Design the housing of a vacuum gauge that holds its works in 32 ml of glycol. The datum is where the pointer's axis crosses the connector's axis. Below it, the connector's shoulder stops at 23 mm and the gauge block starts at 22.5 mm; the two clamp the housing between them, around a 9 mm pilot and an 11 x 1 mm O-ring. The block is 14 mm wide, its back is 8.5 mm behind the datum, and it must not turn as the connector is tightened. A 47.4 mm dial, with a flat 22.2 mm below the datum, goes in from the front. The window's rubber seal, 54 mm across, sits 14.8 mm in front of the datum. A bezel of 54.2 mm inside diameter hooks behind that seat with a lip of 51.4 mm bore. A rubber plug for a 6 mm hole goes opposite the connector. It meets resin vapour and -20 to +60 °C. Yearly need: 20,000.

At 20,000 a year a liquid-tight cup is best drawn in one piece, without seams. I use 0.5 mm stainless 304, which fills the gap between connector and block and resists damp and vapour.

The cup is 49 mm outside, so the dial has 0.3 mm around it. One side is flattened to give the O-ring a plane seat 15 mm wide; the ring needs about 13 mm.

The back lies 11.5 mm behind the datum. A dent 2.5 mm deep brings its inner face forward to the block's back. Its floor is wider than the block, so the block cannot turn without pushing into it.

The mouth turns out into a 54 mm flange, which carries the seal in front and gives the bezel an edge to be crimped behind. A 2.5 mm radius at the back edge lets the sheet flow in drawing. The 9.15 mm connector hole and 6 mm filling hole are in the side wall, so they are pierced after drawing.

The model, in CadQuery:

```python
"""Gauge case."""

import math

import cadquery as cq

CASE_D, CASE_T, CASE_FLAT, CASE_BACK, CASE_RIM, RIM_D, CASE_CORNER = 49, 0.5, 23, -11.5, 14.8, 54, 2.5
DENT_Y, DENT_W, DENT_H, DENT_DEPTH = -9.5, 23.5, 17, 2.5
BEZEL_TOP = 19
PLUG_HOLE = 6
CASE_HOLE = 9.15


def case_form(inset, rim_d=RIM_D + 6):
    """The solid bounded by the case's outer skin (inset 0) or inner skin (inset CASE_T), with a plate over its rim."""
    rim = CASE_RIM - CASE_T + inset
    back = CASE_BACK + inset
    radius, flat = CASE_D / 2 - inset, CASE_FLAT - inset
    half_flat = math.sqrt(radius**2 - flat**2)

    form = (
        cq.Workplane("XY", origin=(0, 0, back))
        .moveTo(-half_flat, -flat)
        .lineTo(half_flat, -flat)
        .threePointArc((0, radius), (-half_flat, -flat))
        .close()
        .extrude(rim - back)
        .edges("|Z")
        .fillet(5 - inset)
        .faces("<Z")
        .edges()
        .fillet(CASE_CORNER - inset)
    )

    dent_plan = (
        cq.Sketch()
        .rect(DENT_W + inset * 2 / 3, DENT_H + inset * 2 / 3)
        .vertices()
        .fillet(5.5 + inset / 3)
    )
    dent = (
        cq.Workplane("XY", origin=(0, DENT_Y, back))
        .placeSketch(dent_plan)
        .extrude(DENT_DEPTH, taper=53)
    )
    dent_mouth = cq.selectors.BoxSelector(
        (-DENT_W / 2 - 1, DENT_Y - DENT_H / 2 - 1, back - 0.1),
        (DENT_W / 2 + 1, DENT_Y + DENT_H / 2 + 1, back + 0.1),
        boundingbox=True,
    )
    dent_floor = cq.selectors.NearestToPointSelector((0, DENT_Y, back + DENT_DEPTH))
    form = form.cut(dent).edges(dent_mouth).fillet(2 - inset)
    form = form.faces(dent_floor).edges().fillet(1.5 + inset)

    plate = cq.Workplane("XY", origin=(0, 0, rim)).circle(rim_d / 2).extrude(BEZEL_TOP - rim)
    under_rim = cq.selectors.BoxSelector(
        (-CASE_D / 2 - 1, -CASE_D / 2 - 1, rim - 0.1),
        (CASE_D / 2 + 1, CASE_D / 2 + 1, rim + 0.1),
        boundingbox=True,
    )
    return form.union(plate).edges(under_rim).fillet(1 + inset)


outer, inner = case_form(0, RIM_D), case_form(CASE_T)
case_hole = cq.Workplane("XZ").circle(CASE_HOLE / 2).extrude(CASE_D)
plug_hole = cq.Workplane("XZ").circle(PLUG_HOLE / 2).extrude(-CASE_D)

result = outer.cut(inner).cut(case_hole).cut(plug_hole)
```
